Design the hand nut that draws an N plug onto its jack. It turns freely on the plug body and must bear a 445 N pull.

Distances are from the nut's front face. The standard asks for a 16.25 mm entry, then 5/8-24 UNEF-2B thread, full from 4.1 mm. The jack's thread reaches about 7.5 mm in. The plug body's neck, 15.5 mm across, begins at 11.4 mm, and its spanner flats begin at 16.5 mm and must stay uncovered.

An open ring in the neck's groove holds the nut. Fitted, it is 16.6 mm outside and 0.8 mm thick, with its front face at 12.85 mm and a 30° gap. It can close to 15.4 mm outside. Before the nut goes on, it may hang off centre and reach 9.1 mm from the axis. The nut is pushed on from the front, with no tool able to reach the ring.

Used outdoors with cold or wet hands. Yearly need: 50,000.

Since the ring can't be reached, the nut has to close it. Its rear bore opens to 18.3 mm, wider than the 18.2 mm that the hanging ring can reach, and tapers over 1.8 mm to 15.7 mm. The ring is squeezed down, slides 0.5 mm and springs into a groove 16.6 mm across and 0.9 mm wide.

The ring overlaps the bore by 0.45 mm a side. Over 330° that is about 21 mm², so 445 N bears at 21 MPa, which is light for brass. The 15.7 mm bore runs 0.1 mm clear of the neck all round.

The thread is full from 4.1 to 9.6 mm, with a 1.6 mm relief behind it for the tool to run out. At 16 mm long, the nut stops short of the spanner flats.

I turn it from brass bar and nickel plate it. The diamond knurl stands on a raised band, 20 mm across and 9 mm long, so the wheels touch nothing else.

The model, in FreeCAD:

```python
"""Coupling nut."""

from math import radians, sin
import FreeCAD as App
import Part
from FreeCAD import Vector

EDGE, SMALL_EDGE = 0.3, 0.15  # chamfers
N_THREAD = 15.875
N_MINOR = 14.8
ENTRY_D, ENTRY_L, THREAD_FROM = 16.25, 2.8, 4.1
NUT_L, NUT_FRONT_D, NUT_REAR_D = 16, 18.6, 19
KNURL_D, KNURL_DEPTH, KNURL_FROM, KNURL_TO = 20, 0.4, 3.8, 12.8
KNURL_TEETH, KNURL_ROWS, KNURL_FILL = 56, 10, 0.95
NUT_BORE, NUT_LEAD_D, NUT_LEAD, NUT_THREAD_TO, NUT_RELIEF = 15.7, 18.3, 1.8, 9.6, 1.6  # the lead-in catches the free ring wherever it hangs
RING_D = 16.6
GROOVE_AT, GROOVE_W, GROOVE_D = 12.8, 0.9, 13.6  # it closes into the plug body's groove while the nut goes on
BARREL_D = 22
KNURL_ROW = (KNURL_TO - KNURL_FROM) / KNURL_ROWS
LEAD_SLOPE = (THREAD_FROM - ENTRY_L) / (ENTRY_D - N_MINOR)
NUT_INSIDE = [
    (ENTRY_D + 2 * SMALL_EDGE, 0), (ENTRY_D, SMALL_EDGE), (ENTRY_D, ENTRY_L), (N_THREAD, ENTRY_L + LEAD_SLOPE * (ENTRY_D - N_THREAD)),
    (N_THREAD, NUT_THREAD_TO), (ENTRY_D, NUT_THREAD_TO), (ENTRY_D, NUT_THREAD_TO + NUT_RELIEF),
    (NUT_BORE, NUT_THREAD_TO + NUT_RELIEF), (NUT_BORE, NUT_L - NUT_LEAD), (NUT_LEAD_D, NUT_L)]


def turned(outside, inside=()):
    """An outline revolved about z; solid if it has no inside."""
    inside = list(inside) or [(0, outside[0][1]), (0, outside[-1][1])]
    points = [Vector(d / 2, 0, z) for d, z in outside + inside[::-1]]
    profile = Part.Face(Part.makePolygon(points + points[:1]))
    return profile.revolve(Vector(0, 0, 0), Vector(0, 0, 1), 360)


def band(d1, d2, z, width):
    """The ring that a grooving tool takes out."""
    return turned([(d2, z), (d2, z + width)], [(d1, z), (d1, z + width)])


def nut_outside(band_d):
    return [
        (NUT_FRONT_D - 2 * EDGE, 0), (NUT_FRONT_D, EDGE), (NUT_FRONT_D, KNURL_FROM), (band_d, KNURL_FROM),
        (band_d, KNURL_TO), (NUT_REAR_D, KNURL_TO), (NUT_REAR_D, NUT_L - SMALL_EDGE), (NUT_REAR_D - 2 * SMALL_EDGE, NUT_L)]


def pyramid(base, tip):
    outlines = [base[::-1]] + [[a, b, tip] for a, b in zip(base, base[1:] + base[:1])]
    faces = [Part.Face(Part.makePolygon(points + points[:1])) for points in outlines]
    return Part.makeSolid(Part.Shell(faces))


root, step = KNURL_D / 2 - KNURL_DEPTH, 360 / KNURL_TEETH
foot, wide, long = root - 0.03, KNURL_FILL * root * sin(radians(step / 2)), KNURL_FILL * KNURL_ROW
blank = turned(nut_outside(BARREL_D), NUT_INSIDE)
blank = blank.cut(band(GROOVE_D, RING_D, GROOVE_AT, GROOVE_W))

# diamond knurl: rows of pyramids, each row half a tooth on
tooth = pyramid(
    [Vector(foot, wide, 0), Vector(foot, 0, long), Vector(foot, -wide, 0), Vector(foot, 0, -long)],
    Vector(KNURL_D / 2, 0, 0))
teeth = [
    tooth.rotated(Vector(0, 0, 0), Vector(0, 0, 1), (n + k / 2 + 0.25) * step).translated(Vector(0, 0, KNURL_FROM + k * KNURL_ROW))
    for k in range(KNURL_ROWS + 1) for n in range(KNURL_TEETH)]
nut = Part.makeCylinder(root, NUT_L).multiFuse(teeth)
nut = nut.common(blank)

result = nut
Part.show(result)
```
